The rear of a small air cylinder needs a closure that also carries the piston's rear stop. Measure from the body's rear face, forward positive.
- Body: counterbore of 14.29 mm, 5.55 mm deep. A 1.2 mm air hole enters it from 4.3 mm on and must stay clear.
- End plate behind: a pocket 16.1 mm wide and 1.5 mm deep, whose floor takes the thrust.
- Seal: static O-ring, 12.5 × 1 mm.
- Stop ring: soft, 11 mm outside, 8 inside, 2 thick. Its free face lies at 3.4 mm, and 0.9 mm of it must stand free.
- A screw head 5.74 mm wide, on the piston's axis, comes to 2.9 mm and up to 0.8 mm closer in a hard stop.
- Load: 10 bar over the counterbore (160 N), and 250 N blows, or 580 N in a hard stop.
- Quantity: 1,500 a year. It must come out for service.

All the thrust goes backward into the end plate, so the plug needs no thread of its own. A flange, 16.0 mm across and 1.4 mm thick, lies in the 1.5 mm pocket and is trapped there, and it also centres the plate. With the load carried on a flat floor, turned aluminium 6061-T6 is strong enough.

The 14.19 mm spigot reaches 2.5 mm into the body and stops 1.8 mm short of the air hole. Its groove has a 12.73 mm root, which squeezes the 1 mm cord by 22%.

The front face has a seat 1.1 mm deep for the stop ring. It is 11 mm wide at the floor and 10.7 mm near the lip, so the ring snaps in and stays without glue. The seat's floor is also 1.5 mm from the screw head at rest, enough for the 0.8 mm of a hard stop.

The model, in CadQuery:

```python
"""Rear plug. Its outer face, which bears on the end plate, is z = 0, 1.5 mm behind the body's rear face; z runs forward. The bumper, the soft stop ring, sits in the other face."""

import cadquery as cq

INCH = 25.4
EDGE, SMALL_EDGE = 0.3, 0.15  # broken edges
STATIC_GLAND_W = 1.3
STATIC_GLAND_DEPTH = 0.78
BUMPER_OD = 11
BUMPER_T = 2
BUMPER_GIVE = 0.9  # how far it stands out of its seat
BUMPER_SEAT, BUMPER_GRIP = BUMPER_T - BUMPER_GIVE, 0.3  # the seat is a dovetail, so much tighter at its lip
PLUG_BORE = 9 / 16 * INCH
POCKET_D, POCKET_DEPTH = 16.1, 1.5  # in the plate
PLUG_FLANGE_D, PLUG_FLANGE_T = POCKET_D - 0.1, POCKET_DEPTH - 0.1
PLUG_D, PLUG_L = PLUG_BORE - 0.1, 4
PLUG_GLAND_AT, PLUG_GLAND_D = 1.9, PLUG_BORE - 2 * STATIC_GLAND_DEPTH


def half_section(points):
    """The half section of a round piece about z, from (diameter, z) corners."""
    return cq.Workplane("XZ").polyline([(d / 2, z) for d, z in points]).close()


def groove(outside_d, root_d, width):
    """The room of an O-ring's groove on the outside of a round piece, from z = 0 up."""
    return cq.Workplane("XY").circle(outside_d / 2).circle(root_d / 2).extrude(width)


floor, lip = PLUG_L - BUMPER_SEAT, BUMPER_OD - BUMPER_GRIP
seat = [(0, floor), (BUMPER_OD, floor), (lip, PLUG_L - SMALL_EDGE), (lip + 2 * SMALL_EDGE, PLUG_L), (0, PLUG_L)]
plug = (
    cq.Workplane("XY")
    .circle(PLUG_FLANGE_D / 2)
    .extrude(PLUG_FLANGE_T)
    .union(cq.Workplane("XY").circle(PLUG_D / 2).extrude(PLUG_L))
    .faces("<Z")
    .edges()
    .chamfer(EDGE)
    .faces(">Z")
    .edges()
    .chamfer(SMALL_EDGE)
    .cut(groove(PLUG_D, PLUG_GLAND_D, STATIC_GLAND_W).translate((0, 0, PLUG_GLAND_AT)))
    .cut(half_section(seat).revolve(360, (0, 0), (0, 1)))
)

result = plug
```
